Each drive wheel of a pool robot needs an outer face that hides its hollow inside and takes knocks from pool walls. Datum: the outer side of the wheel's web, outward positive. The web is 3 thick and has three 3.9 holes on a radius of 28, at 60, 180 and 300°, for 3.5 x 13 screws from behind. The wheel's flange ends at 14.4 with a radius of 64.5; the track beside it ends at 17. A fixed side cover starts at 17.5 and curves round the rear of the face at a radius of 65.3. A retaining disc of 32 diameter and its screw reach out to 16.5 and must come out with the face in place. A hub cap of 43 diameter closes the middle; its three clips stand on a 37.8 circle and hook 9 below the cap's seat. Stay within 30 of the datum. Sun and chlorinated water. Two a robot, 40,000 a year.

Sun and knocks point to ASA, moulded in one shot with walls of about 2.5. The face is 129 across, as wide as the wheel's flange, and its edge ends at 17.5, half a millimetre outside the track.

A flat disc would flex and show every sink mark, so I dish it and raise a bevelled rim to 23, which takes knocks before the dish does. Three hollow ribs run from the middle and flare into that rim. They lie over the screw positions on purpose: each screw post reaches up inside a rib, so its blind hole can go deeper than the dish allows. The ribs begin at a radius of 22.5, which covers the tops of the posts by 0.3 and stays 1.9 clear of the hub cap; begun at 23, they would let each post break out of the rib's inner end by 0.2 and show as a small ledge. A hollow that stopped short of the rim would leave the outer end of each rib, where it flares, about 5 thick, twice the wall, and it would sink in plain view. So the hollow follows the flare and runs on through the rim's inner wall into the open space under the rim, and leaves about 2.5 under the flare. An end wall left there would lean outward with the rim and lock the hollow on the mould's core. Beside the blind holes, though, the ribs' inner ends are still solid and about 5 thick, and can sink in plain view: the mould needs a fine texture on its visible side to hide that.

The centre has a 38 bore. The 32 disc passes through it, so a wheel comes off without removing its face. The bore's inner edge lies 9 below the cap's seat, where the clips hook on.

The part in FreeCAD (millimetres):

```python
"""Wheel face. Z points outward, and z = 0 lies 12 outside the brief's datum."""

import math
import FreeCAD as App
import Part
from FreeCAD import Vector

FINE_DRAFT = 0.6
WALL = 3
SKIN = 2.6
SKIN_R = SKIN / 2
PILOT = 2.8
BOSS = 7.4
TRACK_X = 145
TRACK_W = 38
WHEEL_X = 146
WHEEL_W = 32
WEB_Z = 17
FACE_R, FACE_X, COVER_X = 64.5, WHEEL_X + WHEEL_W, TRACK_X + TRACK_W + 0.5
FACE_RIBS = (60, 180, 300)
FACE_SCREW_R = 28
CAP_SEAT = 6
CAP_BORE = 38
CAP_CATCH = -3
UP, DOWN = Vector(0, 0, 1), Vector(0, 0, -1)


def lean(height, draft):
    return height * math.tan(math.radians(draft))


def polar(radius, angle):
    return radius * math.cos(math.radians(angle)), radius * math.sin(math.radians(angle))


def outline(corners):
    """A closed wire through (point, radius) corners; a radius of 0 leaves the corner sharp."""
    ends = []
    for i, (point, radius) in enumerate(corners):
        if not radius:
            ends.append((point, None, point))
            continue
        before = (corners[i - 1][0] - point).normalize()
        after = (corners[(i + 1) % len(corners)][0] - point).normalize()
        half = before.getAngle(after) / 2
        setback = radius / math.tan(half)
        middle = (before + after).normalize() * (radius / math.sin(half) - radius)
        ends.append((point + before * setback, point + middle, point + after * setback))
    edges = []
    for i, (start, middle, end) in enumerate(ends):
        edges.append(Part.LineSegment(ends[i - 1][2], start).toShape())
        if middle is not None:
            edges.append(Part.Arc(start, middle, end).toShape())
    return Part.Wire(edges)


def posts(spots, z, d, height, direction):
    """Round posts or pockets, d across at height z and narrowing along the direction."""
    return [Part.makeCone(d / 2, d / 2 - lean(height, FINE_DRAFT), height, Vector(x, y, z), direction) for x, y in spots]


def pilots(spots, z, depth, d=PILOT):
    """Cored holes for thread-forming screws."""
    return posts(spots, z, d + 0.1, depth, UP)


def pads(places, width, length, height, r, draft):
    """Rectangular pads, ribs or pockets with corners of radius r, narrowing along each place's Z."""
    ends = []
    for z, less in ((0, 0), (height, lean(height, draft))):
        x, y = width / 2 - less, length / 2 - less
        radius = max(r - less, 0.3)
        ends.append(outline([(Vector(a, b, z), radius) for a, b in ((-x, -y), (x, -y), (x, y), (-x, y))]))
    pad = Part.makeLoft(ends, True, True)
    return [pad.transformed(place.toMatrix()) for place in places]


def turned(profile):
    """A profile of (r, z) points revolved about Z; a third value rounds that corner."""
    corners = [(Vector(point[0], 0, point[1]), point[2] if len(point) == 3 else 0) for point in profile]
    return Part.Face(outline(corners)).revolve(Vector(0, 0, 0), UP, 360)


def ribs(z, r=41.25, turn=0):
    return [App.Placement(Vector(0, 0, 0), App.Rotation(UP, angle)) * App.Placement(Vector(r, 0, z), App.Rotation(UP, turn))
            for angle in FACE_RIBS]


lip, top, boss_h = COVER_X - FACE_X, 11, WHEEL_W - WEB_Z - WALL
spots = [polar(FACE_SCREW_R, angle) for angle in FACE_RIBS]

face = turned([(CAP_BORE / 2 + 0.2, CAP_SEAT), (23, CAP_SEAT), (54, 3.2, SKIN_R), (57, 9.6), (58.5, top), (62, top), (FACE_R - 0.4, 8.6), (FACE_R - 0.02, lip + 1.6), (FACE_R, lip), (FACE_R - 2.2, lip),
               (FACE_R - 2.5, 7.8, SKIN_R), (61.2, 8.7, SKIN_R), (59, 8.6, SKIN_R), (55.5, 0.8), (CAP_BORE / 2 + 2.2, 3.8, SKIN_R), (CAP_BORE / 2 + 2, CAP_CATCH), (CAP_BORE / 2, CAP_CATCH)])
face = face.rotated(Vector(0, 0, 0), UP, 180)  # the seam runs under a rib

# three hollow ribs, each with a ridge
ridged = pads(ribs(2.4), 37.5, 13, 7, 3, 14)  # their inner ends cover the screw posts
ridged += pads(ribs(9.4, 40), 24, 4, 1, 1.5, 20)
ridged += pads(ribs(2.4, 59, 45), 18, 18, 6.9, 3, 14)  # each flares into the rim
ridged = ridged[0].multiFuse(ridged[1:]).removeSplitter()
ridged = ridged.common(turned([(0, 0), (55.2, 0), (55.2, 2), (58.6, 9.6), (58.6, top), (0, top)]))
ridged = ridged.cut(turned([(0, 0), (55, 0), (55, 2), (0, 7)]))
face = face.fuse(ridged).removeSplitter()

# the hollows follow the flares and run out under the rim, as an end wall would lock them on the core
hollows = pads(ribs(0, 47), 34, 9, 6.8, 2.5, 14)
hollows += pads(ribs(0, 59, 45), 14, 14, 6.8, 2.5, 14)
hollows = hollows[0].multiFuse(hollows[1:]).removeSplitter()
hollows = hollows.common(Part.makeCylinder(60, top, Vector(0, 0, -1)))  # they end short of the rim's outer wall
face = face.cut(hollows).removeSplitter()

face = face.fuse(posts(spots, 7.6, BOSS + 0.4, 7.6 + boss_h, DOWN)).removeSplitter()
face = face.cut(pilots(spots, -boss_h, boss_h + 7)).removeSplitter()

result = face
Part.show(result)
```
